- The lowest part of a messenger float, by which a release hook holds it in its dock. Datum: centre of the underside, which rests on the dock; positions are x, y in mm.
- The hook, 7.6 mm thick, rises 34 mm at the centre and swings to x = -55. It grips an M8 x 90 screw lying along y, 10 mm up.
- Two guide pins, 20 mm, enter at (-22, 27) and (34, 27).
- An electrical plug at (32, -28) must float 1.25 mm each way and 1.5 mm endwise. Body 18 mm, collar 26 x 4 mm at the bottom, 37.5 mm from the collar's underside to its nut.
- A 10 x 5 mm magnet faces a switch at (-24, -28).
- On top: three M16 studs on a 55 mm radius, the first on +x, and two M6 eye bolts at (0, ±50).
- Lift 70 N; the eye bolts together pull 250 N. Sea water; fifty a year.

Acetal doesn't corrode, slides on the steel guide pins and takes threads, and the loads are small. The blank is a disc, 148 mm across, faced on the lathe. Everything else is milled and drilled.

The plug sets the thickness: 37.5 mm less 1.5 mm of end play gives 36 mm. Its 20.5 mm hole and 29 mm recess let it float sideways. The guide holes are 21 mm, so the pins bear after 0.5 mm, before the plug has used its 1.25 mm, and it carries no side load.

A slot, 18 mm wide, runs from x = -62 to 17 and clears the hook through its swing. The M8 screw crosses it as the bail. Its hole is reamed from one side and tapped from the other, and 14 mm counterbores, 29 mm deep, sink its ends into the disc.

The three M16 threads go right through, for long engagement in plastic. The eye bolts get blind M6 threads. The magnet presses into a 9.9 mm pocket, open downward to the switch.

The part in CadQuery (millimetres):

```python
"""Foot."""

import math
import cadquery as cq


def sin(degrees):
    return math.sin(math.radians(degrees))


def cos(degrees):
    return math.cos(math.radians(degrees))


GUIDES = [(-22, 27), (34, 27)]
GUIDE_HOLE = 21
BLOCK_H = 76
PLUG_AT = (32, -28)
REED_AT = (-24, -28)
PLUG_BODY = 18
PLUG_COLLAR = (26, 4)
PLUG_FLOAT = 1.25
HOOK_H = 28
HOOK_REACH = 58
PIN_D = 8
AXLE_L = 90  # the bail is the plain shank of an M8 screw
FOOT_D, FOOT_H, FOOT_SLOT_X, FOOT_SLOT_W = 148, 36, (-62, 17), 18
EYES = [(0, -50), (0, 50)]
POST_STUD = (16, 35)
POST_RING = 55
POST_ANGLES = (0, 120, 240)
POSTS = [(POST_RING * cos(a), POST_RING * sin(a)) for a in POST_ANGLES]
PITCH = {3: 0.5, 4: 0.7, 5: 0.8, 6: 1, 8: 1.25, 10: 1.5, 12: 1.75, 16: 2}

BAIL_H = HOOK_H + HOOK_REACH - BLOCK_H

part = (
    cq.Workplane("XY")
    .circle(FOOT_D / 2)
    .pushPoints([(sum(FOOT_SLOT_X) / 2, 0)])
    .slot2D(FOOT_SLOT_X[1] - FOOT_SLOT_X[0], FOOT_SLOT_W)
    .extrude(FOOT_H)
)

# Holes from the top; the blind tapped ones are drilled three pitches deeper
part = (
    part.faces(">Z")
    .workplane(origin=(0, 0, FOOT_H))
    .pushPoints(EYES)
    .cboreHole(6 - PITCH[6], 6, 14.5, depth=14.5 + 3 * PITCH[6])
    .pushPoints([PLUG_AT])
    .hole(PLUG_BODY + 2 * PLUG_FLOAT)
    .pushPoints(POSTS)
    .hole(POST_STUD[0])
    .pushPoints(GUIDES)
    .hole(GUIDE_HOLE)
)

# Across the slot: the axle hole, counterbored from both sides
axle = cq.Workplane("XZ", origin=(0, 0, BAIL_H)).circle(PIN_D / 2).extrude(AXLE_L / 2, both=True)
counterbore = (
    cq.Workplane("XZ", origin=(0, -AXLE_L / 2, BAIL_H))
    .circle(14 / 2)
    .extrude((FOOT_D - AXLE_L) / 2 + 0.5)
)
part = part.cut(axle).cut(counterbore).cut(counterbore.mirror("XZ"))

# Seats in the underside
plug_seat = (
    cq.Workplane("XY")
    .center(*PLUG_AT)
    .circle((PLUG_COLLAR[0] + 2 * PLUG_FLOAT + 0.5) / 2)
    .extrude(PLUG_COLLAR[1])
)
reed_seat = cq.Workplane("XY").center(*REED_AT).circle(9.9 / 2).extrude(5)

result = part.cut(plug_seat).cut(reed_seat)
```
